Eighteen signal and supply leads cross over the battery of a driverless forklift, and this tray carries them from the controls at the rear to an opening in the front bulkhead. Take the bulkhead's rear face as datum: the opening runs from 100 to 400 mm right of the centreline, and its padded lower edge is 702 mm above the floor. The bulkhead offers two M6 threads, 145 and 370 mm right of the centreline and 675 mm up. The battery's top is at 655 mm, and the controls begin about 400 mm behind the bulkhead. Besides the leads, a fitter's hand may press on the far end with 100 N. It is a dry, warm space, and we build 120 trucks a year.

The leads should pass into the opening without a step, so the tray's top lies at 702 mm, level with the padded edge. It is one piece of 4 mm S235, laser cut and bent once: a shelf 385 mm long and 285 mm wide, with a 40 mm flange down the bulkhead for the two M6 screws.

That makes it a cantilever. A hand's 100 N at the end gives 38.5 N·m at the bend, and on 285 × 4² / 6 = 760 mm³ that is 51 MPa. The end sinks about 7 mm, and 43 mm is free above the battery, so I need no second support that would stand in the battery's way.

Eighteen slots of 12 × 5 mm, in three rows across, let cable ties hold the leads anywhere over the width.

The laser leaves sharp edges, and here the fitter's hand and the leads press on them. So the cut edges of both faces, the slots' too, are brushed by hand to a break of 0.3 mm; only the two screw holes stay as cut.

The part in CadQuery (millimetres):

```python
"""Cable tray. Its top is z = 0; the leads are tied down through its slots.

x = 0 lies 235 ahead of the bulkhead's rear face; y = 0 is the centreline, and -y is right.
"""

import cadquery as cq

CLEAR = {3: 3.4, 4: 4.5, 5: 5.5, 6: 6.6, 8: 9, 10: 11, 12: 13.5, 16: 17.5, 20: 22}
PANEL_T, PANEL_R = 4, 5  # sheet and inner bend radius
EDGE_BREAK = 0.3  # on cut edges that a hand or a lead meets, brushed by hand
BULKHEAD_X = -235
TRAY_REAR, TRAY_Y, TRAY_Z, TRAY_FLANGE = -620, (-400, -115), 702, 40  # carries the loom over the battery
TRAY_SCREWS, TIE_SLOT, TIE_SLOTS = [(y, TRAY_Z - 27) for y in (-370, -145)], (12, 5), (120, 44, 3, 6)

right, left = TRAY_Y
bend = PANEL_R + PANEL_T

tray = (
    cq.Workplane("XZ", origin=(0, left, 0))
    .moveTo(BULKHEAD_X, -TRAY_FLANGE)
    .lineTo(BULKHEAD_X, -bend)
    .tangentArcPoint((BULKHEAD_X - bend, 0), relative=False)
    .lineTo(TRAY_REAR, 0)
    .lineTo(TRAY_REAR, -PANEL_T)
    .lineTo(BULKHEAD_X - bend, -PANEL_T)
    .tangentArcPoint((BULKHEAD_X - PANEL_T, -bend), relative=False)
    .lineTo(BULKHEAD_X - PANEL_T, -TRAY_FLANGE)
    .close()
    .extrude(left - right)
)

slots = (
    cq.Workplane("XY", origin=((TRAY_REAR + BULKHEAD_X) / 2, (right + left) / 2, 0))
    .rarray(*TIE_SLOTS)
    .slot2D(*TIE_SLOT)
    .extrude(-PANEL_T)
)
tray = tray.cut(slots)

# the rims of both skins, without the bend lines and the edges across the sheet
tray = (
    tray.edges("(not |Y) or <X or <Z")
    .filter(lambda e: abs(e.Length() - PANEL_T) > 0.01)
    .chamfer(EDGE_BREAK)
)

screw_holes = (
    cq.Workplane("YZ", origin=(BULKHEAD_X, 0, 0))
    .pushPoints([(y, z - TRAY_Z) for y, z in TRAY_SCREWS])
    .circle(CLEAR[6] / 2)
    .extrude(-PANEL_T)
)
result = tray.cut(screw_holes)
```
